- Shortens a bolt slot in a wafer valve's body, so that the bolt centres the valve on its flanges.
- Datum: centre of the slot's rounded inner end, 115 mm from the pipe axis; "out" points away from the pipe.
- Slot: 23 mm wide at mid-length, widening 0.6° a side toward both faces; the boss round it is 64 mm long.
- A groove in each side wall, 1 mm inward of the datum: 2.4 mm wide, 26 mm across the pair, both at mid-length, with the same flare.
- Bolt: M20, its axis 5 mm out. The valve must centre within 1 mm.
- Load: the valve's weight, at most 45 N, while bolts are fitted. It must not fall out in handling.
- Fitted and removed by hand, parallel to the bolt.
- Four per valve, 20,000 a year.

The load is small, so this is a cheap snap-in moulding in ABS.

Its section is a crescent that fills the slot's inner end. The bolt's bed has a radius of 10.3 mm about the wanted bolt axis, which leaves 0.3 mm round an M20 bolt. The bed reaches more than 45° to either side, so four inserts at right angles hold the valve within 0.3 mm in every direction. At its middle the crescent is 6.2 mm thick.

A rib on each side runs in the slot's grooves. The ribs are 0.08 mm oversize at the grooves' waist, so the piece does not rattle. Friction alone might let it creep out, so each rib has two small barbs about 19 mm either side of mid-length. They stand nearly 0.2 mm proud, spring through the waist and rest where the grooves have widened again.

It is 64 mm long, like the boss, with slightly drafted ends. The same shape goes in from either face.

The model, in CadQuery:

```python
"""Centring insert. Its origin is the middle of the slot's inner end; z points away from the pipe."""

from math import radians, sqrt, tan
import cadquery as cq

DRAFT, CORE_DRAFT = 1, 0.6
TIGHT = 0.05
BARB = 0.2
SLOPE = tan(radians(CORE_DRAFT))
SLOT_W = 23
BOLT_MIN = 230
BOLT_MAX = 242
SLOT_L = (BOLT_MAX - BOLT_MIN) / 2
GROOVE_W, GROOVE_SPAN, GROOVE_PITCH = 2.4, 26, 8
BOSS_L = 64
INSERT_CIRCLE = 240
INSERT_R = 10.3
INSERT_RIB_Z = (SLOT_L - GROOVE_PITCH) / 2
INSERT_GRIP = 0.08  # their ribs are this tight in the grooves' waist


def trough(inner, outer, mouth, floor):
    """Section of a block whose ends lean inward by the draft, from mouth to floor."""
    lean = abs(floor - mouth) * tan(radians(DRAFT))
    corners = [(inner, mouth), (outer, mouth), (outer - lean, floor), (inner + lean if inner else 0, floor)]
    return corners if floor > mouth else corners[::-1]


half_chord = sqrt((SLOT_W / 2) ** 2 - INSERT_RIB_Z**2)
ribs = (
    cq.Workplane("YZ")
    .center(0, INSERT_RIB_Z)
    .slot2D(GROOVE_SPAN + INSERT_GRIP, GROOVE_W + INSERT_GRIP)
    .extrude(BOSS_L, both=True)
)
bore = (
    cq.Workplane("YZ")
    .center(0, (INSERT_CIRCLE - BOLT_MIN) / 2)
    .circle(INSERT_R)
    .extrude(BOSS_L, both=True)
)
envelope = (
    cq.Workplane("XZ")
    .polyline(trough(-BOSS_L / 2, BOSS_L / 2, 1, -SLOT_W))
    .close()
    .extrude(SLOT_W, both=True)
)
# barbs that spring through the waist of the grooves
barbs = (
    cq.Workplane("XY", origin=(0, 0, INSERT_RIB_Z))
    .rarray(2 * BARB / SLOPE, GROOVE_SPAN + TIGHT + 2 * (BARB - 1), 2, 2)
    .sphere(1)
)

insert = (
    cq.Workplane("YZ")
    .moveTo(-half_chord, INSERT_RIB_Z)
    .threePointArc((0, -SLOT_W / 2), (half_chord, INSERT_RIB_Z))
    .close()
    .extrude(BOSS_L, both=True)
    .union(ribs)
    .cut(bore)
    .intersect(envelope)
    .union(barbs)
)

result = insert
```
